The motor of a conveyor roller stands still in an aluminium casing, and this part closes the casing's cable end and ties it to the fixed shaft, passing on 3.5 Nm at the start in either direction. Measured from the shaft's 19 mm collar, the shaft has a hexagon of 14.4 mm across flats to 6 mm and then an M14 x 1.5 thread, whose nut, 21 mm across flats, sits from 9 to 16 mm and is tightened with a socket to 25 Nm; the casing's 40 mm bore begins at zero, and three 3 mm spring pins enter through it at 8 mm, at 90, 210 and 330°, down to a radius of 17.5 mm. A half-round plastic board carrier, 39.7 mm across, starts at 12 mm, fills the half from 180 to 360° and must not turn; the joint must keep out moisture at about 80 °C, and 50,000 are made a year.

This is a cup with a hub in its floor: the hub takes the shaft, the rim takes the casing. At 50,000 a year it is die cast in A380, then turned, broached and drilled where it must fit.

- **Hub:** 9 mm deep, longer than the shaft's 6 mm hexagon, so the nut clamps the hub. The clamp is about 25 / (0.2 × 0.014) = 8.9 kN; on the 101 mm² that meets the collar, that is 88 MPa. The hexagon has 0.1 mm of play on the shaft, which is filled with retaining compound to keep water out here too.
- **Cup:** about 31 mm inside at the nut, whose corners measure 24.2 mm, which leaves room for a socket.
- **Rim:** 39.96 mm outside, for a thin film of retaining compound that also seals. A 39.4 mm band at the end is left for the lathe's jaws.
- **Pins:** each takes 3.5 / (3 × 0.020) = 58 N. Their holes are blind, with about 1 mm left under the drill point, so they open no way in for water.
- **Key:** half of the rim stands 3 mm higher, and its ends stop the board carrier from turning.

The model, in build123d:

```python
"""Shaft holder."""

from build123d import *

PLAY = 0.04
KEY_PLAY = 0.1
INNER_AF = 14.4
CASING_D, CASING_BORE = 45, 40  # the casing's outside and bore
FIT_D, GRIP_D, GRIP_L = CASING_BORE - PLAY, 39.4, 5  # die castings: their fit in the casing, and the band that the lathe grips
HOLDER_AF, HOLDER_HUB, HOLDER_L, KEY_L = INNER_AF + KEY_PLAY, 9, 12, 3
PIN_D = 3
PIN_FLOOR = 17.5
PIN_ANGLES = (90, 210, 330)
BOARD_START = 17
CARRIER_L = 130
SINK_MID = 73
STATOR_L = 50
SHIELD_L = 19
REBATE_L = 1.5
RING_L = 29
RING_NOTCH = 7
X_HOLDER = 22
X_CARRIER = X_HOLDER + HOLDER_L
X_BOARD = X_CARRIER + BOARD_START
X_MOTOR = X_CARRIER + CARRIER_L - REBATE_L
X_STATOR = X_MOTOR + SHIELD_L
X_RING = X_STATOR + STATOR_L + SHIELD_L
X_OUTPUT = X_RING + RING_L
X_PINS = (X_HOLDER + 8, X_OUTPUT - RING_NOTCH / 2)
GLUE_PORTS = [(X_BOARD + SINK_MID, 270), (X_STATOR + STATOR_L / 2, 0)]  # in the casing only, beyond this part: place, angle
CASING_HOLES = [(x - X_HOLDER, a) for x, a in [(x, a) for x in X_PINS for a in PIN_ANGLES] + GLUE_PORTS]
HOLDER_HOLES = CASING_HOLES[:len(PIN_ANGLES)]


def section(*points):
    """Half section of a round piece, from (radius, z) corners."""
    with BuildSketch(Plane.XZ) as half:
        with BuildLine():
            Polyline(*points, close=True)
        make_face()
    return half.sketch


def radial_holes(places):
    """Drillings for the casing's spring pins, each at a height and an angle."""
    with BuildPart() as drilling:
        revolve(section((0, PIN_FLOOR - 0.3 * PIN_D), (PIN_D / 2, PIN_FLOOR), (PIN_D / 2, CASING_D), (0, CASING_D)))
    return [Pos(0, 0, z) * Rot(0, 0, a) * Rot(0, 90, 0) * drilling.part for z, a in places]


def circles(piece, radius, z):
    return [e for e in piece.edges().filter_by(GeomType.CIRCLE) if abs(e.radius - radius) < 0.01 and abs(e.arc_center.Z - z) < 0.01]


def cup_outside(top):
    return [(GRIP_D / 2, 0), (GRIP_D / 2, GRIP_L), (FIT_D / 2, GRIP_L + 0.8), (FIT_D / 2, top)]


def holder_key():
    """What is left out of the shaft holder's rim, so that the board carrier cannot turn."""
    return Pos(0, -CASING_D / 2 + KEY_PLAY, HOLDER_L + KEY_L) * Box(2 * CASING_D, CASING_D, 2 * KEY_L, mode=Mode.PRIVATE)


top = HOLDER_L + KEY_L
with BuildPart() as holder:
    revolve(section((0, 0), *cup_outside(top), (16, top), (15.4, 3.5), (11.2, 3.5), (10.8, HOLDER_HUB), (0, HOLDER_HUB)))
    fillet(circles(holder, 15.4, 3.5) + circles(holder, 11.2, 3.5), 1)
    with BuildSketch():
        RegularPolygon(HOLDER_AF / 2, 6, major_radius=False)
    extrude(amount=HOLDER_HUB, mode=Mode.SUBTRACT)
    add([holder_key(), *radial_holes(HOLDER_HOLES)], mode=Mode.SUBTRACT)

result = holder.part
```
